A motor's stator core is a stack of these sheets, carrying 36 coils inside a ring of 42 magnets.

- Stack height 10 mm within 0.2 mm
- Magnets' inner faces lie on an 81.8 mm diameter; keep at least 0.3 mm of running clearance
- About 1 T in the gap, reversing at 1,225 Hz
- Seat on the motor's base: 56.9 mm diameter, with a 3 mm round keyway centred 29.5 mm from the axis
- Each coil has 30 turns of 0.5 mm wire in two layers, laid by hand through the slot openings
- Slots later get a 0.15 mm insulating coat
- Peak torque 3 N m
- 43,500 sheets a year

At 43,500 sheets with 36 slots each, a progressive die pays for itself. The strip is M270-35A, 0.35 mm thick to limit eddy losses at 1,225 Hz. Twenty-nine sheets make 10.15 mm, and one more or fewer corrects the stack.

The 81 mm outside leaves a 0.4 mm gap. Each shoe is 5.2 mm wide and feeds a 2.7 mm tooth, so 1 T in the gap becomes about 1.9 T in the tooth, near saturation. Wider teeth would take room from the copper. The yoke carries half that flux each way through 2.0 mm, about 1.3 T.

Slot openings are 1.7 mm at their narrowest, or 1.4 mm once coated, so the wire passes easily. A round key of 2.8 mm diameter stands 0.4 mm into the 57 mm bore, and clocks the sheet in its keyway.

The model, in build123d:

```python
"""Lamination."""

from math import cos, radians, sin
from build123d import *

EDGE = 0.3
STATOR_BORE = 57
KEY_ANGLE = 30
KEY_D = 2.8
KEY_CIRCLE = 59
STATOR_D, TEETH = 81, 36
SHEET = 0.35
YOKE_D = 61
TOOTH_W = 2.7
SHOE_W, SHOE_X = 5.2, 39.3
SLOT_CORNER = 0.25
TOOTH_PITCH = 360 / TEETH


def polar(r, angle):
    return r * cos(radians(angle)), r * sin(radians(angle))


def turned(point, angle):
    (x, y), (c, s) = point[:2], polar(1, angle)
    return (x * c - y * s, x * s + y * c, *point[2:])


def slot_corners():
    """A winding slot that lies along +x, from its opening round to its opening."""
    tooth_side = [(STATOR_D / 2 + EDGE, SHOE_W / 2), (SHOE_X, SHOE_W / 2), (SHOE_X, TOOTH_W / 2), (YOKE_D / 2, TOOTH_W / 2)]
    lower = [turned(corner, -TOOTH_PITCH / 2) for corner in tooth_side]
    return lower + [(x, -y) for x, y in reversed(lower)]


def winding_slot():
    with BuildSketch() as slot:
        Polygon(*reversed(slot_corners()), align=None)
        fillet(slot.vertices().sort_by(Axis.X)[:-2], SLOT_CORNER)
    return slot.sketch


def core_outline(slot, bore):
    with BuildSketch() as outline:
        Circle(STATOR_D / 2)
        Circle(bore / 2, mode=Mode.SUBTRACT)
        with PolarLocations(0, TEETH, TOOTH_PITCH / 2):
            add(slot, mode=Mode.SUBTRACT)
    return outline.sketch


sheet = core_outline(winding_slot(), STATOR_BORE)
with BuildPart() as lamination:
    with BuildSketch():
        add(sheet)
        with Locations(polar(KEY_CIRCLE / 2, KEY_ANGLE)):  # key
            Circle(KEY_D / 2)
    extrude(amount=SHEET)

result = lamination.part
```
